A cooking head tips by hand between two upright plates. This part holds the plain bush of the right-hand pivot. Measure from the plate's inner face, positive towards the head.

1. Plate: stainless, 5 mm thick, with a 40 mm hole on the pivot axis.
2. Bush: 20 mm bore, 23 mm outside, 16.5 mm long with its 1.5 mm flange of 30 mm diameter. The flange faces the head, and its outer face lies at +17.5.
3. A thrust washer, 32 mm outside and 1 mm thick, bears on this part inside the plate's hole. Its far face is flush with the plate's outer face, at -5.
4. A 59 mm hub turns 1 mm off that outer face, so nothing may stand out there.
5. The head's side is at +26.

Load across the axis: 400 N during slow swings of 81°, and 1.9 kN at rest, when the locked lever is pushed hard. Wash water and grease. 400 a year.

The bush needs a round, square seat that a 5 mm plate can't give, so I turn a boss. Stainless 303 machines well and stands the wash water; nothing has to be welded to it.

A pilot, 39.7 mm in diameter and 4 mm long, centres the boss in the plate's hole. It stops 1 mm short of the outer face, which makes the seat for the thrust washer. On the head's side the boss is 16 mm long, so the bush flange ends at 17.5 mm. The 23 mm bore runs right through, with a chamfer to start the bush.

The body is 64 mm in diameter. That gives room for four blind M4 threads on a 56 mm circle, opening towards the plate. Countersunk screws come through the plate and lie flush under the turning hub. The load on the bush is small: 1,900 / (20 x 15) = 6.3 MPa at rest, and 1.3 MPa while it swings.

CAD program (CadQuery, mm):

```python
"""Right pivot boss."""

import math
import cadquery as cq

UPRIGHT_HOLE = 40
BOSS_D = 64
BOSS_L = 16
BOSS_PCD = 56
BOSS_THREAD = 9
BOSS_PILOT = (UPRIGHT_HOLE - 0.3, 4)
RIGHT_BUSH = (20, 23, 16.5, 30, 1.5)


def tapped(d, pitch, depth, tip=118):
    """Feature: a blind thread, drilled three pitches deeper."""
    drill_r, drilled = (d - pitch) / 2, depth + 3 * pitch
    point = drilled + drill_r / math.tan(math.radians(tip / 2))
    return (
        cq.Workplane("XZ")
        .polyline([(0, 0), (d / 2, 0), (d / 2, depth), (drill_r, depth), (drill_r, drilled), (0, point)])
        .close()
        .revolve(360, (0, 0, 0), (0, 1, 0))
    )


def pivot_boss(seat, rim, mouth):
    """Its face on the upright is z = 0, and its pilot stands in the upright's hole. The seat takes a bush; rim, mouth: the chamfers of the free end."""
    pilot_d, pilot = BOSS_PILOT
    spigot = (
        cq.Workplane("XY", origin=(0, 0, -pilot))
        .circle(pilot_d / 2)
        .extrude(pilot)
        .faces("<Z").edges().chamfer(0.5)
    )
    boss = (
        cq.Workplane("XY")
        .circle(BOSS_D / 2)
        .extrude(BOSS_L)
        .faces("<Z").edges().chamfer(0.5)
        .faces(">Z").edges().chamfer(rim)
        .union(spigot)
        .cut(cq.Workplane("XY", origin=(0, 0, -pilot)).circle(seat / 2).extrude(pilot + BOSS_L))
        .faces("<Z").edges(cq.selectors.RadiusNthSelector(0)).chamfer(0.5)
        .faces(">Z").edges(cq.selectors.RadiusNthSelector(0)).chamfer(mouth)
    )
    thread = tapped(4, 0.7, BOSS_THREAD).val()
    threads = (
        cq.Workplane("XY")
        .polarArray(BOSS_PCD / 2, 45, 360, 4)
        .eachpoint(lambda place: thread.moved(place))
    )
    return boss.cut(threads)


result = pivot_boss(RIGHT_BUSH[1], 1.5, 0.8)
```
